Four legs join a spraying drone's frame to its skids, each leaning 15° outward. Distances run along the leg from the seat in its upper socket.

- Socket: 25.2 mm bore, 40 mm deep from the seat, with an M4 cross screw at 26 mm, running fore and aft.
- A clamp fitting for 25 mm tube holds a brace at 322 mm; its M4 screw runs sideways, in the plane of the lean.
- The skid, a 20 mm tube, crosses at 450.3 mm. The fitting there grips the same 25 mm and has an M4 screw at 422.3 mm, also sideways.
- Hard landing: 1,070 N straight up at the skid. The leg must not stay bent, even if the brace gives no help.
- Outdoors, wet; every gram flies.
- 1,200 a year.

The fittings ask for 25 mm tube, so the open questions are alloy and wall. The worst place is the socket's mouth: 1,070 N acts (450.3 − 40) x sin 15° = 106 mm to the side, which makes 113 N·m. In a 1.5 mm wall that is 185 MPa, and 6061-T6 yields at about 240. A 1 mm wall would reach 261 MPa and stay bent.

The leg is sawn to 440 mm, which leaves it 0.3 mm short of the skid's surface. Three 4.5 mm cross holes take the M4 screws. The upper one runs fore and aft, near the neutral axis of the sideways bending, so it costs little strength. The lower two lie in the plane of bending, but there the lever is much shorter. One jig drills all three, so that their angles agree.

The part in CadQuery (millimetres):

```python
"""Leg. z = 0 is the tube's middle, +z points up to the socket, and x lies in the plane of the lean.

LEG_PIN_Z, BRACE_REACH and LEG_REACH run down the leg from the frame's underside, LEG_SEAT above the socket's seat.
"""

import math
import cadquery as cq

ARM_Z = 495                         # the drone's arm axes above the floor, midway between the frame's two plates
CLEAR = {3: 3.4, 4: 4.5, 5: 5.5, 6: 6.6}
PLATE_T, DECK_GAP = 2.5, 50
DECK_TOP = DECK_GAP / 2 + PLATE_T
LEG_D = 25
SKID_D = 20
GEAR_WALL = 1.5
LEG_SPLAY = 15
SKID_Z = 19
BRACE_Z = 143
LEG_SEAT = 14
LEG_PIN_Z = 40
TEE_SCREW = 18


def cos(degrees):
    return math.cos(math.radians(degrees))


LEG_REACH = (ARM_Z - DECK_TOP - SKID_Z) / cos(LEG_SPLAY)
BRACE_REACH = (ARM_Z - DECK_TOP - BRACE_Z) / cos(LEG_SPLAY)
LEG_L = round(LEG_REACH - LEG_SEAT - SKID_D / 2 - 0.5)


def gear_tube(diameter, length, holes, wall=GEAR_WALL):
    """A tube along z, with cross holes at (z, angle from x)."""
    tube = (
        cq.Workplane("XY")
        .circle(diameter / 2)
        .circle(diameter / 2 - wall)
        .extrude(length / 2, both=True)
    )
    for z, angle in holes:
        drill = (
            cq.Workplane("YZ")
            .center(0, z)
            .circle(CLEAR[4] / 2)
            .extrude((diameter + 1) / 2, both=True)
            .rotate((0, 0, 0), (0, 0, 1), angle)
        )
        tube = tube.cut(drill)
    return tube


LEG_MIDDLE = LEG_SEAT + LEG_L / 2
LEG_TUBE = (LEG_D, LEG_L, [(LEG_MIDDLE - LEG_PIN_Z, 90), (LEG_MIDDLE - BRACE_REACH, 0), (LEG_MIDDLE - LEG_REACH + SKID_D / 2 + TEE_SCREW, 0)])

result = gear_tube(*LEG_TUBE)
```
